- Closes the underside of a drone's motor mount and holds a lamp that shines down.
- Datum: motor axis at the height of the arm's axis; x outward, z up.
- Mount: a plate with its underside at z = 11, 26 mm wide, ending at x = 15. Two M2.5 threads in it at x = 0, y = ±8.8.
- Four screw heads hang under the plate at x and y = ±8.8, 5.7 mm across and 1.65 mm high.
- A neck 14 mm square runs from x = -35 to -15, centred on the arm's axis. The lamp's leads come out of its end.
- Lamp: 5 mm LED with a 5.8 mm flange, fitted from inside.
- Propeller wash, drizzle, vibration.
- Yearly need: 300.

This is a light cover with almost no load, but it has to fit round the neck, four screw heads and a lamp. Sintered PA12 allows a 1.2 mm shell with posts inside and needs no tool. Where the floor bends upward the shell thins to 1 mm, which can still be sintered.

Along the neck the shell keeps 0.2 mm of play, which makes it 16.8 mm wide there. It widens to 26 mm under the motor. The floor rises from z = -8.4 at the neck to 8.4 at the outer end, because nothing out there needs the depth.

Two posts of 7.6 mm reach up to the plate between the screw heads. The screws sit deep in them on 3.2 mm of nylon, with their heads in 5.2 mm holes from below. An 8 mm boss with a 5.1 mm bore holds the LED; its flange rests on top at z = 7, and the dome just shows through the sloping floor. The bore is 0.1 mm loose, so the lamp is glued in against vibration.

The four screw heads reach y = 11.69 and the side wall's inner face is at 11.8, so a plain wall would leave 0.1 mm where a sintered piece needs 0.2 mm. The wall therefore has a round relief of 6.3 mm about each head, from z = 9 up; that gives 0.3 mm of play and leaves 1 mm of wall.

CAD program (FreeCAD, mm):

```python
"""Front pod."""

import math

import FreeCAD as App
import Part
from FreeCAD import Vector

PLAY = 0.2  # round sintered pieces
TUBE_D = 14
SEAT_Z, SEAT_T, SEAT_X, SEAT_W = 14, 3, 15, 26
POD_WALL, POD_SCREWS, POD_GRIP, LAMP_X, LAMP_Z = 1.2, [(0, -8.8), (0, 8.8)], 3.2, 2, 7
POD_SIDE = [(-36, -4), (-31, -8.4), (-15, -8.4), (15, 8.4), (15, 11), (-22, 11), (-36, 3)]  # x, z
MOTOR_SCREWS = [(x, y) for x in (-8.84, 8.84) for y in (-8.84, 8.84)]
HEAD_ROOM_D, HEAD_ROOM_Z = 6.3, 9  # reliefs in the side walls for the motor screws' heads
CLEAR = {1.6: 1.8, 2: 2.4, 2.5: 2.9, 3: 3.4}


def limits(span):
    return sorted(span) if isinstance(span, tuple) else (-span / 2, span / 2)


def holes(shape, d, spots, span):
    """Cuts cylinders along Z over span, at spots in x and y."""
    low, high = limits(span)
    return shape.cut([Part.makeCylinder(d / 2, high - low, Vector(x, y, low)) for x, y in spots])


def prism(points, span, axis="Z", radii=None):
    """An outline on the two other axes, extruded along Y or Z over span. radii rounds corners by their number."""
    low, high = limits(span)
    if axis == "Y":
        corners = [Vector(x, low, z) for x, z in points]
        travel = Vector(0, high - low, 0)
    else:
        corners = [Vector(x, y, low) for x, y in points]
        travel = Vector(0, 0, high - low)
    return Part.Face(outline(corners, radii)).extrude(travel)


def outline(points, radii=None):
    radii = radii or {}
    corners = []
    for k, p in enumerate(points):
        if k not in radii:
            corners.append((p, None, p))
            continue
        r = radii[k]
        a = (points[k - 1] - p).normalize()
        b = (points[(k + 1) % len(points)] - p).normalize()
        half = a.getAngle(b) / 2
        reach = r / math.tan(half)
        middle = p + (a + b).normalize() * (r / math.sin(half) - r)
        corners.append((p + a * reach, middle, p + b * reach))
    edges = []
    for k, (start, middle, end) in enumerate(corners):
        edges.append(Part.LineSegment(corners[k - 1][2], start).toShape())
        if middle is not None:
            edges.append(Part.Arc(start, middle, end).toShape())
    return Part.Wire(edges)


def across(half):
    """A closed outline from its half at positive y."""
    return [*half, *[(x, -y) for x, y in reversed(half) if y]]


def pod_plan(wall=0):
    half = [(SEAT_X - wall, SEAT_W / 2 - wall), (-15 + wall / 3, SEAT_W / 2 - wall), (-23, TUBE_D / 2 + PLAY + POD_WALL - wall), (-37, TUBE_D / 2 + PLAY + POD_WALL - wall)]
    return across(half), {0: 3 - wall, 7: 3 - wall, 1: 6, 6: 6, 2: 6, 5: 6}


top = SEAT_Z - SEAT_T
(x0, z0), (x1, z1) = POD_SIDE[2:4]

body = prism(POD_SIDE, 30, axis="Y", radii={0: 4, 1: 4, 2: 5, 3: 2, 6: 4})
points, radii = pod_plan()
body = body.common(prism(points, 30, radii=radii))

room = prism([(-40, z0 + POD_WALL), (x0, z0 + POD_WALL), (x1, z1 + POD_WALL + 0.2), (x1, top + 1), (-40, top + 1)], 30, axis="Y")
points, radii = pod_plan(POD_WALL)
room = room.common(prism(points, 30, radii=radii))
room = holes(room, 7.6, POD_SCREWS, 30)
room = holes(room, 8, [(LAMP_X, 0)], (-10, LAMP_Z))

pod = body.cut(room)
pod = holes(pod, CLEAR[2.5], POD_SCREWS, 30)
pod = holes(pod, 5.2, POD_SCREWS, (-10, top - POD_GRIP))
pod = holes(pod, 5.1, [(LAMP_X, 0)], 30)  # the lamp's seat
pod = holes(pod, HEAD_ROOM_D, MOTOR_SCREWS, (HEAD_ROOM_Z, top + 1))

result = pod.removeSplitter()
Part.show(result)
```
